Three servo motors stand side by side behind a robot's elbow and need protection from grit and furnace heat. Design the top and side walls of their hood.

Datum: the elbow axis in the arm's middle plane, x forward, y sideways, z up. The motors bolt to the back of a 15 mm plate, x 85 to 100. That plate's edges are at y −200 and y 106, its top at z 423. Each side edge has M5 threads at x 92.5, z 250 and 398. The motors reach back to x −80; leave 50 mm or more behind them for leads.

A second sheet will close floor and back between your walls, its floor starting at z 230. The y 106 side also needs a place for an M4 press-in nut (5.4 mm hole) at x 78, z 398, for a cable clip.

The hood must come off backward for a motor change. It carries only its own weight on the moving arm. Annual quantity: 300.

The plate's edges already form three sides of a box, so one sheet folded over them does the job: 2 mm DC01, laser-cut and bent twice into a U.

Inside, the U measures 307 mm across, which leaves 0.5 mm beside the plate on each side. At the plate's own 306 mm, powder coating of about 0.08 mm a face would narrow the opening to 305.8 mm, and the hood would jam. The floor sheet's designer is asked to make that sheet 307 mm wide too. The roof is at z 423, so the hood rests on the plate's top, and its screws draw the walls in. It runs forward to x 100 and covers the plate's full thickness. To the rear it ends at x −152, 72 mm behind the motors. The side walls go down to z 230, where the floor sheet is welded between them.

Four 5.5 mm holes match the M5 threads in the plate's edges. With those screws out, nothing holds the hood from behind and it slides straight back. The near wall has the 5.4 mm hole for the clip's nut. Bends have a 2 mm inside radius, and powder coating follows the welding.

CAD program (OpenSCAD, mm):

```openscad
// Wrist hood.

$fn = 96;
eps = 0.01;

HOOD_T = 2;
CLINCH_M4 = 5.4;  // self-clinching nut: hole
CLEARANCE_M5 = 5.5;
MOTOR_PLATE_X = [85, 100];
// The walls stand 0.5 mm clear of the plate's edges, for powder coating
WRIST_HOOD_BACK = -152;
WRIST_HOOD_Y = [-202.5, 108.5];
WRIST_HOOD_Z = [230, 425];
WRIST_HOOD_SCREWS = [250, 398];
WRIST_HOOD_BLANK = [78, WRIST_HOOD_SCREWS[1]];  // a thread in the near side for a cable clip, blanked by a screw

far = WRIST_HOOD_Y[0];
near = WRIST_HOOD_Y[1];
low = WRIST_HOOD_Z[0];
top = WRIST_HOOD_Z[1];

// The hood's outline, moved in by inset, with its top corners rounded
module outline(inset, r, bottom) {
    hull() {
        for (y = [far + inset + r, near - inset - r])
            translate([y, top - inset - r]) circle(r);
        translate([far + inset, bottom]) square([near - far - 2 * inset, 1]);
    }
}

// The section of the bent sheet, with an inside radius of one thickness at each bend
module bent(t) {
    difference() {
        outline(0, 2 * t, low);
        outline(t, t, low - eps);
    }
}

// Laser-cut holes through the side at y, with points in x and z
module pierce(y, points, d, reach = 4) {
    for (p = points)
        translate([p[0], y, p[1]])
            rotate([90, 0, 0])
                cylinder(d = d, h = 2 * reach, center = true);
}

difference() {
    translate([WRIST_HOOD_BACK, 0, 0])
        rotate([90, 0, 90])
            linear_extrude(MOTOR_PLATE_X[1] - WRIST_HOOD_BACK)
                bent(HOOD_T);

    for (y = WRIST_HOOD_Y)
        pierce(y, [for (z = WRIST_HOOD_SCREWS) [(MOTOR_PLATE_X[0] + MOTOR_PLATE_X[1]) / 2, z]], CLEARANCE_M5);
    pierce(near, [WRIST_HOOD_BLANK], CLINCH_M4);
}
```
